In a sprung belt tensioner, friction between the spring and the arm's turning boss damps the belt's flutter. This piece sits between them. Measure from the housing's floor towards the open end; angles are anticlockwise seen from the closed end.

- Boss: 36.8 mm across at 2 mm from the floor, widening 1° a side; it swings 38°.
- Spring: inside diameter 43.7 mm, wire 6.35 mm. The wire starts at -130°, 1.5 mm off the floor, and rises 7.3 mm a turn with growing angle.
- The coil is pulled inwards at -61° with up to 880 N, and this force must reach the boss. Elsewhere the coil needs 0.5 mm of room to shrink.
- The piece must not turn. A projection on the floor, from 95° to 136° and 6 mm high, can hold it.
- The cup is 58.4 mm across at the floor.
- Temperature: -40 to 120 °C, without grease.
- Quantity: 100,000 a year.

The piece has to pass a force and rub quietly, so it is moulded in heat-stabilised polyamide without glass, which would score the aluminium boss.

The coil presses from one side only, so the whole force reaches the boss whether the ring is closed or open. I leave the sleeve open over 42°, where the floor's projection fits with 0.5° of play at each end. The opening is there to key it. The bore follows the boss's 1° taper with 0.4 mm of play, all of it opposite the pressed side.

At -61° a shoe 50° wide and about 3.4 mm thick fills the space to the coil. The wire's centre passes 6 mm from the floor there, and the shoe is 9 mm high. The rest of the wall is 1.3 to 1.7 mm and leaves the coil free to shrink. A 1.5 mm flange lies under the first coil, and a small pad on it supports the rising wire.

The model, in FreeCAD:

```python
"""Spring sleeve. The damper, open where the floor's projection keys it; z from the housing's floor, with the cup's open end towards minus z."""

from math import asin, cos, degrees, radians, sin, tan

import FreeCAD as App
import Part
from FreeCAD import Vector

HOUSING_Z = 48.5
ARM_Z = 33.5
CHANNEL_ANGLE = -151
CHANNEL_W = 12.4
RIBS = (-113, -12, 25, 66, 99, 132, 165, 204)
DEEP_POCKET = RIBS[4:6]
ROOM_R = 30.2
ROOM_H = 34
ARM_H = 14
SLOT_ANGLE = -82
SLOT_W = 7.6
BOSS_R = 19
BOSS_DRAFT = 1
TRACK_Z = 4
WIRE, COIL_R, COILS, LEG_BEND_R = 6.35, 25, 5, 9.5
SLEEVE_T, SLEEVE_H, SLEEVE_FLANGE_R, SLEEVE_PLAY = 1.5, 16, 28.4, 0.4
SHOE_ANGLE, SHOE_SPAN, SHOE_H = CHANNEL_ANGLE + 90, 50, 9  # where the coil is pulled inwards
KEY_PLAY = 0.5


def polar(r, angle):
    return Vector(r * cos(radians(angle)), r * sin(radians(angle)), 0)


FLOOR_Z = HOUSING_Z + ROOM_H
SLEEVE_R = BOSS_R - (FLOOR_Z - ARM_Z - ARM_H) * tan(radians(BOSS_DRAFT)) + SLEEVE_PLAY / 2  # its bore at the floor
UPPER_SIDE, LOWER_SIDE = (CHANNEL_W - WIRE) / 2 + 0.08, (SLOT_W - WIRE) / 2 - 0.36
UPPER_LEAD, LOWER_LEAD = (degrees(asin((LEG_BEND_R + side) / (COIL_R + LEG_BEND_R))) for side in (UPPER_SIDE, LOWER_SIDE))
COIL_START = CHANNEL_ANGLE + UPPER_LEAD
COIL_ANGLE = COILS * 360 + SLOT_ANGLE - LOWER_LEAD - COIL_START
SPRING_Z = ARM_Z + TRACK_Z + WIRE / 2
SPRING_H = FLOOR_Z - SLEEVE_T - WIRE / 2 - SPRING_Z
PITCH = SPRING_H * 360 / COIL_ANGLE
KEY_SPAN = (DEEP_POCKET[0] - 4, DEEP_POCKET[1] + 4)  # the floor's projection carries the first coil and keys the sleeve


def disc(r, depth, draft, place=Vector(0, 0, 0)):
    """A disc at z = 0, drawn down to the depth and narrowing by the draft angle."""
    end_r = r - depth * tan(radians(draft))
    cone = Part.makeCone(end_r, r, depth, place - Vector(0, 0, depth))
    # With its seam in the key's gap, the cone stays one face
    return cone.rotated(place, Vector(0, 0, 1), sum(KEY_SPAN) / 2)


def sector(r, a0, a1, depth, draft):
    """A sector of the disc, its flat sides drafted too."""
    # Sliding the wedge along its middle line moves both sides in by the draft
    slide = depth * tan(radians(draft)) / sin(radians(a1 - a0) / 2)
    way = polar(slide, (a0 + a1) / 2) + Vector(0, 0, -depth)
    outline = Part.makePolygon([Vector(0, 0, 0), polar(2 * r, a0), polar(2 * r, a1), Vector(0, 0, 0)])
    wedge = Part.Face(outline).extrude(way)
    return disc(r, depth, draft).common(wedge)


seat = COIL_START + 115
pressed = polar(SLEEVE_PLAY / 2, SHOE_ANGLE + 180)  # all its play lies opposite the shoe

result = (
    disc(SLEEVE_R + SLEEVE_T + 0.2, SLEEVE_H, 0.5, pressed)
    .fuse(sector(COIL_R - WIRE / 2 + 0.05, SHOE_ANGLE - SHOE_SPAN / 2, SHOE_ANGLE + SHOE_SPAN / 2, SHOE_H, 0.5))
    .fuse(disc(SLEEVE_FLANGE_R, SLEEVE_T, 1))
    # A pad under the first coil, between the leg and the floor's projection
    .fuse(sector(COIL_R + 2, seat, seat + 6, SLEEVE_T + PITCH * (seat - COIL_START) / 360, 3))
    .cut(disc(SLEEVE_R, SLEEVE_H, -BOSS_DRAFT, pressed))
    .cut(sector(ROOM_R, KEY_SPAN[0] - KEY_PLAY, KEY_SPAN[1] + KEY_PLAY, SLEEVE_H, -1))
    .removeSplitter()
)
Part.show(result)
```
